- Seals a clear lamp lens to the underside of an outdoor motor pod.
- Datum: centre of the lens, y along its length.
- Lens: a moulded oval cup, 20 × 52 mm, with a rim 1.8 mm wide that may not be quite flat.
- Pod: a flat milled face with a light window, 13 × 28 mm with 3.5 mm corners, in the centre.
- Two M3 screws at y = ±20.5 mm pass through metal lands, 5 mm across, which hold lens and pod 1.6 mm apart.
- Must keep out rain and dust through vibration, and must not shade the window.
- 800 are needed a year.

The lands fix the gap at 1.6 mm, so the sheet's thickness alone sets the squeeze. I take 2 mm silicone: 0.4 mm, or a fifth, is pressed out. That lets it follow a moulded rim that is slightly warped, and tightening the screws further can't crush it.

The outline matches the lens, a 20 × 52 mm oval. The opening matches the window, 13 × 28 mm, so it takes no light. Between them is a band at least 3.5 mm wide, which supports the whole 1.8 mm rim.

Holes of 5.2 mm clear the lands by 0.1 mm all round and leave 3.9 mm of rubber to the window. The piece is flat and the same through its thickness, so it is cut from sheet.

The part in OpenSCAD (millimetres):

```openscad
// Lens gasket. The origin is on the motor's axis; the lens's centre, the brief's datum, is at x = -41.

$fn = 96;

LAND_HOLE_D = 5.2;
LENS_X = -41;
LENS = [20, 52];
LENS_SCREW_Y = 20.5;
LAMP_WINDOW = [13, 28, 3.5];  // width, length, corner radius
LENS_GASKET_T = 2;
LENS_SCREWS = [[LENS_X, LENS_SCREW_Y], [LENS_X, -LENS_SCREW_Y]];
eps = 0.01;

// Round through holes at each place.
module bore(places, d, depth) {
    for (p = places)
        translate([p[0], p[1], -eps])
            cylinder(d = d, h = depth + 2 * eps);
}

// A slot along y, by its overall size.
module slot(size) {
    hull()
        for (s = [-1, 1])
            translate([0, s * (size[1] - size[0]) / 2])
                circle(d = size[0]);
}

module rounded_rectangle(w, l, r) {
    offset(r = r)
        square([w - 2 * r, l - 2 * r], center = true);
}

module gasket() {
    difference() {
        linear_extrude(LENS_GASKET_T)
            translate([LENS_X, 0])
                difference() {
                    slot(LENS);
                    rounded_rectangle(LAMP_WINDOW[0], LAMP_WINDOW[1], LAMP_WINDOW[2]);
                }
        bore(LENS_SCREWS, LAND_HOLE_D, LENS_GASKET_T);
    }
}

gasket();
```
